- The surface on which printed film lies while its adhesive powder melts. Prints reach 550 x 340, centred.
- Datum: plate centre; x right, y rearward.
- Support: eight steel posts, 7.1 across with M3 threads, at x 0 or ±317 and y 0 or ±195. They stay cool and don't move.
- Room: 670 across the body, 414 between front and rear rims.
- Underneath: a bonded 1,200 W heater, 640 x 396; a sensor ring (M4) at the centre; a cut-out on two M3 at (292, -155 ±12.5); an earth ring (M4) at (292, -112).
- 130 °C at most in use; 120 °C within 6 minutes.
- Film must slide, and melted adhesive must wipe off.
- 2,000 pieces yearly.

Heat has to spread sideways yet arrive soon, which points to thin aluminium. At 650 x 406 x 2.28 in 5052-H32 the plate weighs 1.6 kg, and 100 K takes 145 kJ, or 2 minutes at 1,200 W before heater and losses.

The posts stay put while the plate grows. At a corner post, 372 mm out, that is 372 x 23.8e-6 x 110 = 1.0 mm. Each screw slot therefore points at the centre and gives 1.5 of travel, with 0.5 of play round a 4 mm shoulder.

A 1.45 deep recess sinks an 8 mm head, 1.2 high, below the film. It leaves a 0.83 land, thinner than the screw's 1 mm shoulder, so the plate is never clamped.

Three round holes near the right edge take flush clinch studs, outside the print. The centre stays undrilled, as its stud is welded below.

A router cuts slots, recesses and outline in one setting. The top then gets a PTFE coat.

CAD program (FreeCAD, mm):

```python
"""Hot plate."""

from math import atan2, degrees

import FreeCAD as App
import Part
from FreeCAD import Vector

PLATE_L, PLATE_W, PLATE_T, PLATE_R, PLATE_EDGE = 650, 406, 2.28, 2, 8
SHOULDER_D = 4
HEAD_D = 8
GROWTH, PLAY, RECESS = 1.5, 0.5, 1.45  # the plate's slots: travel, play all round, depth for the head
POSTS = [(i * (PLATE_L / 2 - PLATE_EDGE), j * (PLATE_W / 2 - PLATE_EDGE))
         for i in (-1, 0, 1) for j in (-1, 0, 1) if i or j]
STUD_X, CUTOUT_Y, CUTOUT_PITCH, BOND_Y = 292, -155, 25, -112  # three flush studs by the plate's right edge
CUTOUT_STUDS = [(STUD_X, CUTOUT_Y + i * CUTOUT_PITCH / 2) for i in (-1, 1)]


def make_slot(width, z, height):
    """A slot along x, centred on the z axis, GROWTH between its end centres."""
    x, r = GROWTH / 2, width / 2
    a, b = Vector(-x, -r, z), Vector(x, -r, z)
    c, d = Vector(x, r, z), Vector(-x, r, z)
    wire = Part.Wire([
        Part.LineSegment(a, b).toShape(),
        Part.Arc(b, Vector(x + r, 0, z), c).toShape(),
        Part.LineSegment(c, d).toShape(),
        Part.Arc(d, Vector(-x - r, 0, z), a).toShape(),
    ])
    return Part.Face(wire).extrude(Vector(0, 0, height))


slots = [App.Placement(Vector(x, y, 0), App.Rotation(Vector(0, 0, 1), degrees(atan2(y, x))))
         * App.Placement(Vector(-GROWTH / 2, 0, 0), App.Rotation())
         for x, y in POSTS]  # it grows from its centre

plate = Part.makeBox(PLATE_L, PLATE_W, PLATE_T, Vector(-PLATE_L / 2, -PLATE_W / 2, 0))
plate = plate.makeFillet(PLATE_R, [e for e in plate.Edges if e.BoundBox.ZLength > PLATE_T / 2])

shoulder_slot = make_slot(SHOULDER_D + 2 * PLAY, 0, PLATE_T)
head_slot = make_slot(HEAD_D + 2 * PLAY, PLATE_T - RECESS, RECESS)
plate = plate.cut([shoulder_slot.transformed(p.toMatrix()) for p in slots])
plate = plate.cut([head_slot.transformed(p.toMatrix()) for p in slots])

holes = [Part.makeCylinder(3 / 2, PLATE_T, Vector(x, y, 0)) for x, y in CUTOUT_STUDS]  # M3 clinch studs
holes.append(Part.makeCylinder(4 / 2, PLATE_T, Vector(STUD_X, BOND_Y, 0)))  # M4 clinch stud
plate = plate.cut(holes)

result = plate.removeSplitter()
Part.show(result)
```
